A robot's wrist reducer has to be centred on the fork's prong, and its input shaft needs a home there too. Zero is the prong's machined outer face, and lengths go inward. The prong has a 32 mm bore to 5; the reducer's output ring continues that bore from 5 to 19. Ten M5 screws on a 52 mm circle, in two arcs of five at 27.5° steps with a gap of 110° on one side, clamp ring to prong from outside. The input shaft's bearing, 10 x 26 x 8, must lie from 4.5 to 12.5 and take thrust both ways. A 14 x 26 x 6 lip seal follows it. The wave generator's disc turns from 25 on. Outside, a pulley with a 15 mm hub has its 32 mm rim starting 1.5 out from zero. Grease inside. Annual need: 1,500.

One turned sleeve does both jobs, so bearing and reducer share a centre. Its outside is 31.98 mm and reaches to 20, through prong and output ring, and it stays 5 off the generator's disc.

Bearing and seal are both 26 across, so one ground bore serves them. The bearing goes in from inside against a shoulder with a 21 mm hole, which the pulley's hub passes. A circlip groove at 12.5, 27.2 across, takes the thrust the other way. Under the groove 2.4 mm of wall remain. The seal fills 14 to 20.

A 62 mm flange, 2 thick, lies under the ten screw heads, so the sleeve needs no screws of its own. It is set on a film of liquid gasket, as the lip seal does not stop grease that creeps out round the sleeve. A recess 1 deep and 34 wide keeps it 0.5 from the pulley's rim. Thin walls with a ground fit ask for steel: C45, turned from bar, drilled in a jig and blackened.

The part in OpenSCAD (millimetres):

```openscad
// Bend sleeve. Its axis is Y: the brief's zero, the prong's outer face, lies at y = -70, and inward is +Y.

$fn = 192;

CLEARANCE = 5.5;  // M5

PLAY = 0.04;  // off a spigot that slips into its seat; the sleeve takes half of it
FIRM = 0.008;  // on the seats of miniature bearings, k5 and N7
MOTOR_COLLAR = 8.5;
BEND_MOTOR_Y = -57;
BEND_PULLEY_Y = BEND_MOTOR_Y - MOTOR_COLLAR;
BEND_SPOTS = [for (side = [-1, 1], k = [0:4]) 166 + side * (55 + 27.5 * k)];  // clear of the belt
BEND_SPOTS_R = 26;

// it centres the reducer in the prong and carries the bend shaft
SLEEVE_D = 32;
SLEEVE_FLANGE = 62;
SLEEVE_SEAT = -70;
SLEEVE_FACE = -72;
SLEEVE_END = -50;

INPUT_BEARING = [10, 26, 8];
CIRCLIP_Y = BEND_PULLEY_Y + INPUT_BEARING[2];
CIRCLIP_GROOVE = 27.2;
CIRCLIP_SLOT = 1.3;

SLEEVE_R = (SLEEVE_D - PLAY / 2) / 2;
SLEEVE_BORE_R = (INPUT_BEARING[1] - FIRM) / 2;
FLANGE_CHAMFER = 0.3;
END_CHAMFER = 1;
BORE_CHAMFER = 0.5;

// Half section: radius, place along the axis
BEND_SLEEVE = [
    [17, SLEEVE_FACE],
    [SLEEVE_FLANGE / 2 - FLANGE_CHAMFER, SLEEVE_FACE],
    [SLEEVE_FLANGE / 2, SLEEVE_FACE + FLANGE_CHAMFER],
    [SLEEVE_FLANGE / 2, SLEEVE_SEAT],
    [SLEEVE_R, SLEEVE_SEAT],
    [SLEEVE_R, SLEEVE_END - END_CHAMFER],
    [SLEEVE_R - END_CHAMFER, SLEEVE_END],
    [SLEEVE_BORE_R + BORE_CHAMFER, SLEEVE_END],
    [SLEEVE_BORE_R, SLEEVE_END - BORE_CHAMFER],
    [SLEEVE_BORE_R, BEND_PULLEY_Y],
    [10.5, BEND_PULLEY_Y],
    [10.5, SLEEVE_FACE + 1],
    [17, SLEEVE_FACE + 1]
];

module turned_sleeve() {
    rotate([-90, 0, 0])
        difference() {
            rotate_extrude() polygon(BEND_SLEEVE);
            // Circlip groove
            translate([0, 0, CIRCLIP_Y])
                cylinder(d = CIRCLIP_GROOVE, h = CIRCLIP_SLOT);
        }
}

// Bend output screw
module screw_holes(depth = 2.5) {
    rotate([90, 0, 0])
        for (angle = BEND_SPOTS)
            rotate([0, 0, angle])
                translate([BEND_SPOTS_R, 0, -SLEEVE_FACE - depth])
                    cylinder(d = CLEARANCE, h = depth + 1);
}

difference() {
    turned_sleeve();
    screw_holes();
}
```
